The back of a robot's head is built of upright bricks, but its outer covers are mounted facing backward. This piece makes the change of direction.

- Below: a row of four studs, 4.9 mm across and 1.8 high, at 8 mm pitch.
- Above: plates that need the same four studs, 9.6 mm over the foot.
- Behind: two covers, side by side, each needing two system studs at 8 mm pitch, in line with those below and 5.8 mm above the foot. The covers' backs lie 4 mm behind the row's centre.
- Bricks stand close in front and at both ends, in cells of 8 mm.
- All joints are made and undone by a child's fingers.
- 60,000 pieces a year.

It starts as a normal one-by-four brick, 31.8 x 7.8 x 9.6 mm, which leaves 0.1 mm a side to its neighbours. Four more studs stand on the rear face, 5.8 mm up, so both covers press straight on without brackets.

Underneath, walls and three round posts leave 4.86 mm at the foot for each 4.9 mm stud, a grip of 0.04 mm. The core's draft narrows the room upward, so the grip grows to 0.07 mm near the stud's top. The room is 8.4 mm deep, so 1.2 mm ribs tie the slender posts to both walls. The roof is 1.2 mm.

The side studs are rings with a 3 mm bore, and start 0.3 mm inside the wall to join it soundly despite the draft.

ABS keeps the small grips and the gloss. The mould parts at the foot and a core forms the underside. The rear studs would lock the brick in the cavity, so one slide forms that face.

CAD program (FreeCAD, mm):

```python
"""Side stud brick."""

import math
import FreeCAD as App
import Part
from FreeCAD import Vector

GRID = 8  # holes and studs of the common pin-and-beam system
PLAY = 0.1  # off each face
HALF = GRID / 2 - PLAY  # half the brick's width: its rear face, at the foot
DRAFT = 0.6
GRIP = 0.04  # interference of pins, axles and studs; the system's moulds must hold these sizes to 0.01
BRICK, BRICK_ROOF = 9.6, 1.2
STUD_D, STUD_H, BRICK_HOLE_Z = 4.9, 1.8, 5.8
X, Y, Z = Vector(1, 0, 0), Vector(0, 1, 0), Vector(0, 0, 1)


def lean(depth):
    """What the draft takes off over that depth."""
    return depth * math.tan(math.radians(DRAFT))


def raised(length, width, height):
    """A rectangle drawn up from z = 0 with draft."""
    x, y, d = length / 2, width / 2, lean(height)
    # a wedge narrows along its y, so it is stood up
    wedge = Part.makeWedge(-x, 0, -y, -y + d, -x + d, x, height, y, y - d, x - d)
    return wedge.rotated(Vector(0, 0, 0), X, 90)


def row_of(nx):
    return [(i - (nx - 1) / 2) * GRID for i in range(nx)]


def stud(origin, axis, hollow=False):
    r = STUD_D / 2
    foot = origin - axis * 0.3
    shank = Part.makeCylinder(r, STUD_H - 0.2 + 0.3, foot, axis)
    tip = Part.makeCone(r, r - 0.2, 0.2, origin + axis * (STUD_H - 0.2), axis)
    solid = shank.fuse(tip)
    if hollow:
        solid = solid.cut(Part.makeCylinder(1.5, STUD_H + 0.3, foot, axis))
    return solid


def underside(nx, depth):
    """The room under a brick: its walls and its pins grip the studs."""
    reach = STUD_D - GRIP
    room = raised((nx - 1) * GRID + reach, reach, depth)
    r = GRID / 2 - reach / 2
    pins = [Part.makeCone(r, r + lean(depth), depth, Vector(x, 0, 0)) for x in row_of(nx - 1)]
    # ribs tie the pins to the walls
    rib = raised(1.2 + 2 * lean(depth), GRID, depth).rotated(Vector(0, 0, 0), X, 180)
    ribs = [rib.translated(Vector(x, 0, depth)) for x in row_of(nx - 1)]
    for piece in pins + ribs:
        room = room.cut(piece)
    return room


def brick(nx, height):
    """A brick, one stud wide; it stands on z = 0."""
    body = raised(nx * GRID - 2 * PLAY, 2 * HALF, height)
    body = body.cut(underside(nx, height - BRICK_ROOF))
    return body.multiFuse([stud(Vector(x, 0, height), Z) for x in row_of(nx)])


side_studs = [stud(Vector(x, HALF, BRICK_HOLE_Z), Y, True) for x in row_of(4)]

result = brick(4, BRICK).multiFuse(side_studs).removeSplitter()
Part.show(result)
```
